This is the outer shell of a toy robot's right lower leg and foot, 200,000 a year, with places given as (back, up, out) in mm from the floor under the knee, on the split to the inner shell. The thigh's knuckle, 18 across, 6.7 out and bored 5.05, swings 12° each way at (0, 80), and a 3 mm thick link with a 4.24 eye, centred on the split, at (14, 71); the gear case brings 3 mm pegs at (3, 50, 10.6) and (−3, 9.6, 8.9), a 20.5 wheel turns at (19, 10) from 10.3 to 14.3 out, a 9 mm roller at (−31.5, 4.5) reaches 8.5 out and its 2 mm pin 13, and a trim disc, 18.4 across with a 6 mm peg, sits at (3, 31.6). The inner shell has 4.8 screw sockets at (−44.6, 7.6), (−12.9, 36), (20.1, 41) and the knee, for 2.3 mm tapping screws that reach 5.2 out; the foot takes 12 N sideways, 6 mm up, and must catch a robot that tips by 5°.

Leg, foot and bearings come in one ABS moulding that draws straight outward. Its walls are 2.2 mm, as the foot takes the pushes.

The knee needs no pin of its own. A threaded boss, 4.6 mm at its end, runs through the knuckle's bore to the inner shell and is the pivot. Round it a cheek, 18 mm across, stands 0.3 mm off the knuckle and steadies it against the sideways push of 12 × 0.074 = 0.89 N·m. The link turns on a half pin of 3.95 mm, with a shoulder 0.2 mm off its face.

Two posts take the gear case's pegs. The wheel's room narrows with its draft to a radius of 11.1 mm beside the tyre, which has 10.25. The roller's pin lies in a 2.15 mm hole.

The sole is 2 mm off the floor. A toe skid at 0.9 mm and a heel skid at 0.6 mm touch down after about 4° and 3° of tipping, as the stretched tyre lifts the heel by 0.3 mm. The trim disc has a sunk seat, with a hole for its peg.

CAD program (CadQuery, mm):

```python
"""Right shin outer.

Drawn as the left one: x runs back from a point 3 mm behind the knee, y up from the floor, z out from the split.
It is mirrored at the end, so in the result x points forward and the knee is at x = 3.
"""

import math
import cadquery as cq

LEG_WALL = 2.2
DRAFT, BORE_DRAFT, BOSS_DRAFT = 1.0, 0.6, 0.8
SHUT_DRAFT = 4
PAST = 1.6  # how far a skin runs on under the parting, so that it holds the spigots
HIGH = 32  # clears every shell
PILOT_D, BOSS_D = 1.8, 4.6
SPIGOT, LEAD_IN = 1.2, 0.3
PEG_D, PEG_BOSS_D = 3.0, 5.2
LEG_X = 25
LEG_Y = -3
KNEE_Z = 80
LINK_Y, LINK_DROP = 11, 9
SHIN = [(13, -21, 22, 19.3, 3), (36, -20.2, 21.5, 18.9, 3.1), (44, -18.4, 21, 17.7, 3.1), (53, -16.6, 20.6, 15.7, 3.2), (62, -16, 19.8, 14.5, 3.3), (70, -16.6, 18.6, 14.2, 3.4),
        (76, -17.4, 18, 14.2, 3.5), (91, -17.4, 17.5, 13.6, 3.5)]
SHIN_FOOT = (15, 2.6, 2.6)
TOE = [(0, -51.8, -2, 23.2, 2.3), (28, -51.4, -2, 22.6, 2.3)]
TOE_TOP = (21, 2.35, 2.65)
RAND = [(-0.4, -50.8, -2, 23.8, 2.35), (26.8, -50.4, -2, 23.5, 2.35)]  # wider than the toe but shorter and lower, so that its step shows at the sides and runs out toward the front
RAND_TOP, RAND_EDGE = (19, 2.35, 2.7), [(-60, -2), (-13, -2), (-17, 10.5), (-28, 13.6), (-42, 20), (-60, 22)]
HEEL = [(-1, -34, 32.5, 22.2, 4), (27, -33, 32, 21.6, 4)]
HEEL_TOP = (14, 3, 3.4)
KNEE_R = 9
KNUCKLE = 6.7
SHIN_TOP = 75.2
SOLE = 2
PLAY = 0.3
SHIN_SCREWS = [(-47.6, 7.6), (-15.9, 36), (17.1, 41)]
ANKLE_DISC = ((0, 31.6), 18.4, 17.6)
TONGUE = [(-33, 17), (-10, 17), (-10, 35), (-16.5, 34.6), (-27, 25)]
TOE_SKID = (-48.4, -41, 0.9, 3)
HEEL_SKID = (28.4, 31.6, 0.6, 3)  # catches the robot when it starts off or stands on a slope
LINK_T = 3
LINK_PIN = 4
LINK_SHOULDER = 5.6
MODULE = 0.5
SPREAD = 0.22
PINION_TEETH = 10
SECOND_TEETH = 28
THIRD_TEETH = 26
AXLE_TEETH = 24
DRIVE_X = 26.5
AXLE_Y = 16
WHEEL_D = 20
WHEEL_W = 4
SHAFT_D = 2
CASE_WALL = 1.5
GEAR_ROOM = 5.9
CASE_BOSS = 8.5
CRADLE_PLAY = 0.05
TYRE_STRETCH = 0.6
TYRE_GAP = 1.1
ROOM_CHAMFER = 0.9  # the chamfered corner of the wheel's room spares the heel's wall
MOTOR_FLATS = 15
ROLLER_D, ROLLER_W, ROLLER_Y, ROLLER_X, ROLLER_PIN = 9, 11, -34.5, 28, 20


def tan(angle):
    return math.tan(math.radians(angle))


def swung(centre, radius, angle):
    """The point at that radius, the angle counted from straight down toward +x."""
    return centre[0] + radius * math.sin(math.radians(angle)), centre[1] - radius * math.cos(math.radians(angle))


KNEE = (LEG_Y, KNEE_Z)
LINK_FOOT = (LINK_Y, KNEE_Z - LINK_DROP)
AXLE = (AXLE_Y, WHEEL_D / 2)
THIRD = swung(AXLE, MODULE * (AXLE_TEETH + PINION_TEETH) / 2 + SPREAD, -108)
SECOND = swung(THIRD, MODULE * (THIRD_TEETH + PINION_TEETH) / 2 + SPREAD, -102)
CROWN_GEAR = swung(SECOND, MODULE * (SECOND_TEETH + PINION_TEETH) / 2 + SPREAD, 172)
MOTOR_Y = CROWN_GEAR[0]
CASE_PEGS = [((MOTOR_Y, 50), MOTOR_FLATS / 2 + CASE_WALL + CRADLE_PLAY), ((-6, 9.6), GEAR_ROOM + CASE_WALL)]


def section(y, x0, x1, depth, n, past, tilt=0.0):
    """Half an oval across the link at height y; n is 2 for an ellipse and more for a fuller one. Its sides lean in by the draft."""
    x, wide, high = (x0 + x1) / 2, (x1 - x0) / 2, depth + past
    lean = min(tan(DRAFT) * high, 0.5 * wide)
    turns = [k * math.pi / 400 for k in range(401)]
    rise = [math.sin(t) ** (2 / n) if 0 < k < 400 else 0 for k, t in enumerate(turns)]
    fine = [cq.Vector(x + (wide - lean * r) * math.copysign(abs(math.cos(t)) ** (2 / n), math.cos(t)), y - tilt * (high * r - past), high * r - past) for t, r in zip(turns, rise)]
    run = [0]
    for a, b in zip(fine, fine[1:]):
        run.append(run[-1] + (b - a).Length)
    points = [fine[0]]
    for k in range(1, 14):
        s = run[-1] * k / 14
        i = sum(length <= s for length in run) - 1
        points.append(fine[i] + (fine[i + 1] - fine[i]) * ((s - run[i]) / (run[i + 1] - run[i])))
    points.append(fine[-1])
    ways = [cq.Vector(-lean, -way * tilt * high, way * high).normalized() * (run[-1] / 14) for way in (1, -1)]
    oval = cq.Edge.makeSpline(points, tangents=ways, parameters=list(range(15)), scale=False)
    return cq.Wire.assembleEdges([oval, cq.Edge.makeLine(points[-1], points[0])])


def rounded(row, depth, across, deep):
    """Rows that close the end of a link over that depth."""
    y, x0, x1, high, n = row
    x, out = (x0 + x1) / 2, []
    for f in (0.1, 0.2, 0.3, 0.4, 0.5, 0.6, 0.7, 0.8, 0.87, 0.93, 0.97, 0.99, 1):
        t = (1 - f**across) ** (1 / across)
        out.append((y + depth * (1 - t), x + (x0 - x) * f, x + (x1 - x) * f, high * (1 - t**deep) ** (1 / deep), n))
    return out


def even(rows, count=24):
    """Rows at even steps, on curves that pass through the given ones and never overshoot them."""
    steps = [math.hypot(b[0] - a[0], max(abs(v - u) for u, v in zip(a[1:4], b[1:4]))) for a, b in zip(rows, rows[1:])]
    rates = [[(v - u) / h for u, v in zip(a, b)] for a, b, h in zip(rows, rows[1:], steps)]
    slopes = [rates[0], *([2 * p * q / (p + q) if p * q > 0 else 0 for p, q in zip(a, b)] for a, b in zip(rates, rates[1:])), rates[-1]]
    out = []
    for i in range(count):
        s, k = i * sum(steps) / (count - 1), 0
        while k < len(steps) - 1 and s > steps[k]:
            s, k = s - steps[k], k + 1
        t, h = s / steps[k], steps[k]
        out.append([(1 + 2 * t) * (1 - t) ** 2 * a + t * (1 - t) ** 2 * h * p + t * t * (3 - 2 * t) * b + t * t * (t - 1) * h * q for a, b, p, q in zip(rows[k], rows[k + 1], slopes[k], slopes[k + 1])])
    return out


def laid(table, wall, low, top):
    """The rows of one half, drawn in by wall (let out, if negative), with their ends closed."""
    near = [(table[max(k - 1, 0)], table[min(k + 1, len(table) - 1)]) for k in range(len(table))]
    rows = [(r[0], *(r[i] + way * wall * min(math.hypot(1, (b[i] - a[i]) / (b[0] - a[0])), 1.6) for i, way in ((1, 1), (2, -1), (3, -1))), r[4]) for r, (a, b) in zip(table, near)]
    for way, end in ((1, low), (-1, top)):
        first, *rest = rows[::way]
        first = (first[0] + way * wall, *first[1:])
        rows = ((rounded(first, way * (end[0] - wall), *end[1:]) if end else [first]) + [r for r in rest if way * (r[0] - first[0]) > 0.5])[::way]
    return even(rows)


def body(table, wall=0.0, low=None, top=None, deeper=0.0):
    """One half of a link, lofted through its rows. The end faces lean in by the draft."""
    rows = laid(table, wall, low, top)
    y0, y1 = rows[0][0], rows[-1][0]
    wires = [section(*r, PAST + deeper - wall / 4, tan(DRAFT) * (2 * r[0] - y0 - y1) / (y1 - y0)) for r in rows]
    return cq.Workplane(obj=cq.Solid.makeLoft(wires))


def box(x0, x1, y0, y1):
    x0, x1 = sorted((x0, x1))
    return [(x0, y0), (x1, y0), (x1, y1), (x0, y1)]


def grown(outline, by):
    """The outline with every side moved outward."""
    points = [cq.Vector(x, y, 0) for x, y in outline]
    turn = math.copysign(1, sum(a.cross(b).z for a, b in zip(points, points[1:] + points[:1])))
    normals = [(b - a).normalized().cross(cq.Vector(0, 0, turn)) for a, b in zip(points, points[1:] + points[:1])]
    moved = [p + (a + b) * (by / (1 + a.dot(b))) for p, a, b in zip(points, normals[-1:] + normals, normals)]
    return [(p.x, p.y) for p in moved]


def bends(outline, z, r):
    """Start, corner and end of each rounding of a polygon at height z, to r or to what its sides allow."""
    points = [cq.Vector(x, y, z) for x, y in outline]
    for a, p, b in zip(points[-1:] + points, points, points[1:] + points[:1]):
        u, v = (a - p).normalized(), (b - p).normalized()
        leg = min(r / math.tan(u.getAngle(v) / 2), 0.45 * (a - p).Length, 0.45 * (b - p).Length)
        yield p + u * leg, p, p + v * leg


def profile(outline, z, r=0.0):
    """A polygon at height z with rounded corners."""
    if not r:
        return cq.Wire.makePolygon([cq.Vector(x, y, z) for x, y in outline], close=True)
    corners, edges = list(bends(outline, z, r)), []
    for (a, p, b), following in zip(corners, corners[1:] + corners[:1]):
        sine = math.sin((a - p).getAngle(b - p) / 2)
        middle = p + ((a + b) * 0.5 - p) * (1 / (1 + sine))
        edges += [cq.Edge.makeThreePointArc(a, middle, b), cq.Edge.makeLine(b, following[0])]
    return cq.Wire.assembleEdges(edges)


def stack(levels, r=0.0):
    """A straight loft through (z, outline) levels."""
    return cq.Workplane(obj=cq.Solid.makeLoft([profile(outline, z, r) for z, outline in levels], True))


def pad(outline, z0, z1, draft=DRAFT, r=0.0):
    """A drafted extrusion that narrows upward, or widens if the draft is negative."""
    return stack([(z0, outline), (z1, grown(outline, (z0 - z1) * tan(draft)))], r)


def rib(outline, z0, r=0.0):
    """Cut from a core: a rib that stands from the wall down to z0."""
    return pad(outline, z0, HIGH, -BORE_DRAFT, r)


def post(places, d, z0, z1, draft=BORE_DRAFT):
    """Round drafted posts, d across at z0."""
    cone = cq.Solid.makeCone(d / 2, d / 2 - (z1 - z0) * tan(draft), z1 - z0)
    return cq.Workplane("XY", origin=(0, 0, z0)).pushPoints(places).eachpoint(lambda at: cone.moved(at), True)


def boss(places, d, z0):
    """Cut from a core: bosses that stand from the wall down to z0."""
    return post(places, d, z0, HIGH, -BOSS_DRAFT)


def mouth(places, d, z, lead=LEAD_IN):
    """In a core: the lead-in of holes, d across, that open downward at z."""
    return post(places, d + 2 * lead + 0.2, z - 0.1, z + lead + 0.1, 45)


def pilot(places, d, z0, z1=HIGH, draft=BOSS_DRAFT):
    """Cut from a core: bosses or pins with a chamfered end at z0."""
    r = d / 2
    form = turned([(0, z0), (r - LEAD_IN, z0), (r, z0 + LEAD_IN), (r + (z1 - z0) * tan(draft), z1), (0, z1)]).val()
    return cq.Workplane("XY").pushPoints(places).eachpoint(lambda at: form.moved(at), True)


def window(outline, top, r=0.0):
    """In a core: steel that stands out through the wall and shuts on the cavity; the outline is that of its top."""
    return pad(grown(outline, (top + 1) * tan(SHUT_DRAFT)), -1, top, SHUT_DRAFT, r)


def bench():
    """The core's block, up to the parting."""
    return cq.Workplane("XY", origin=(0, 110, -15)).box(200, 400, 30)


def screw_bosses(core, places, depths):
    """Bosses that take the screws' threads; their ends are the pilots that locate the other half."""
    core = core.cut(pilot(places, BOSS_D, -SPIGOT))
    for place, depth in zip(places, depths):
        core = core.union(post([place], PILOT_D + 0.04, -SPIGOT - 0.5, depth, 0.5))
    return core


def turned(steps):
    """A closed (radius, z) outline turned about z."""
    return cq.Workplane("XZ").polyline(steps).close().revolve(360, (0, 0, 0), (0, 1, 0))


LINK_FACE = LINK_T / 2 + 0.2
DRIVE_OFFSET = DRIVE_X - LEG_X
ROLLER_OFFSET = ROLLER_X - LEG_X


def disc_seat(size):
    at, d, floor = size
    return post([at], d + 0.2, floor, HIGH, -DRAFT)


def disc_backing(core, size):
    """In a core: the wall behind a disc's seat, and the hole for its peg."""
    at, d, floor = size
    return core.cut(boss([at], d + 2.6, floor - 1.6)).union(post([at], 2 * PEG_D + 0.12, floor - 3, floor + 0.5))


def lower_leg(wall):
    """Shin, heel, toe cap and tongue, between the sole and the deck with its round cheek."""
    leg = (
        body(SHIN, wall, low=SHIN_FOOT)
        .union(body(HEEL, wall, top=HEEL_TOP, deeper=0.3))
        .union(body(TOE, wall, top=TOE_TOP, deeper=0.6))
    )
    if not wall:
        leg = leg.union(pad(RAND_EDGE, -1.9, HIGH, r=4).intersect(body(RAND, top=RAND_TOP, deeper=0.6)))
    wide = 15 - wall
    leg = leg.union(stack([(-0.7, grown(TONGUE, -wall)), (wide - 0.8, grown(TONGUE, -wall - 0.7)), (wide, grown(TONGUE, -wall - 1.4))]))
    room = (
        pad(box(-60, 40, SOLE + wall, SHIN_TOP - wall), -3, HIGH, BORE_DRAFT)
        .union(post([KNEE], 2 * (KNEE_R - wall), -3, HIGH))
        .union(pad(box(LEG_Y - 5.4, LEG_Y + 5.4, KNEE_Z - KNEE_R - 1, KNEE_Z - 3), -3, HIGH, BORE_DRAFT))
    )
    return leg.intersect(room)


def shin_skin():
    skin = lower_leg(0)
    for skid in (TOE_SKID, HEEL_SKID):
        skin = skin.union(pad(box(*skid), -1, ROLLER_W / 2 + ROLLER_OFFSET, r=0.5))
    return skin.cut(disc_seat(ANKLE_DISC))


def shin_core():
    wheel_face = CASE_BOSS + WHEEL_W + 0.9 + DRIVE_OFFSET
    roller_face = ROLLER_W / 2 + PLAY + ROLLER_OFFSET
    room = post([AXLE], WHEEL_D + TYRE_STRETCH + 2 * TYRE_GAP, -1, wheel_face, DRAFT).faces(">Z").edges().chamfer(ROOM_CHAMFER)
    core = (
        lower_leg(LEG_WALL)
        .union(post([KNEE], 2 * KNEE_R + 1.9, -1, KNUCKLE + PLAY, SHUT_DRAFT))
        .union(window(box(LEG_Y - 8.5, LEG_Y + 8.5, KNEE_Z - KNEE_R, SHIN_TOP + 1), KNUCKLE + PLAY))
        .union(window(box(5, 22, LINK_FOOT[1] - 1, SHIN_TOP + 1), LINK_FACE + 0.3))  # for the link
        .union(window(box(3.3, AXLE_Y + 9.1, -2, 5), wheel_face))  # windows in the sole and room for the wheels
        .union(room)
        .union(window(box(ROLLER_Y - 4.85, ROLLER_Y + 4.85, 0, 5.4), roller_face))
        .union(bench())
    )
    core = disc_backing(core, ANKLE_DISC)
    core = (
        core.cut(boss([LINK_FOOT], LINK_SHOULDER, LINK_FACE))
        .cut(pilot([LINK_FOOT], LINK_PIN - 0.05, 0, LINK_FACE, BORE_DRAFT))
        .union(post([LINK_FOOT], 2, -1, 9))
    )
    for (place, face), depth in zip(CASE_PEGS, (14.2, 19.6)):  # posts that hold the gear case
        core = (
            core.cut(boss([place], PEG_BOSS_D + 0.2, face + DRIVE_OFFSET))
            .union(post([place], PEG_D + 0.22, face + DRIVE_OFFSET - 0.5, depth))
            .union(mouth([place], PEG_D + 0.22, face + DRIVE_OFFSET))
        )
    roller = [(ROLLER_Y, ROLLER_D / 2)]
    core = (
        core.cut(boss(roller, BOSS_D, roller_face))
        .union(post(roller, SHAFT_D + 0.15, roller_face - 0.5, ROLLER_PIN / 2 + 0.2 + ROLLER_OFFSET))
        .union(mouth(roller, SHAFT_D + 0.15, roller_face, 0.5))
        .union(post(roller, 1.5, roller_face, 20))
    )
    toe_y, toe_z = SHIN_SCREWS[0]
    core = core.cut(rib(box(toe_y - 6, toe_y + 2, SOLE, toe_z), 0))  # the toe's boss runs into the corner
    return screw_bosses(core, SHIN_SCREWS + [KNEE], [8, 11, 10, 11.6])


def make_left_shin_outer():
    return shin_skin().cut(shin_core())


def make_right_shin_outer():
    return make_left_shin_outer().mirror("YZ")


result = make_right_shin_outer()
```
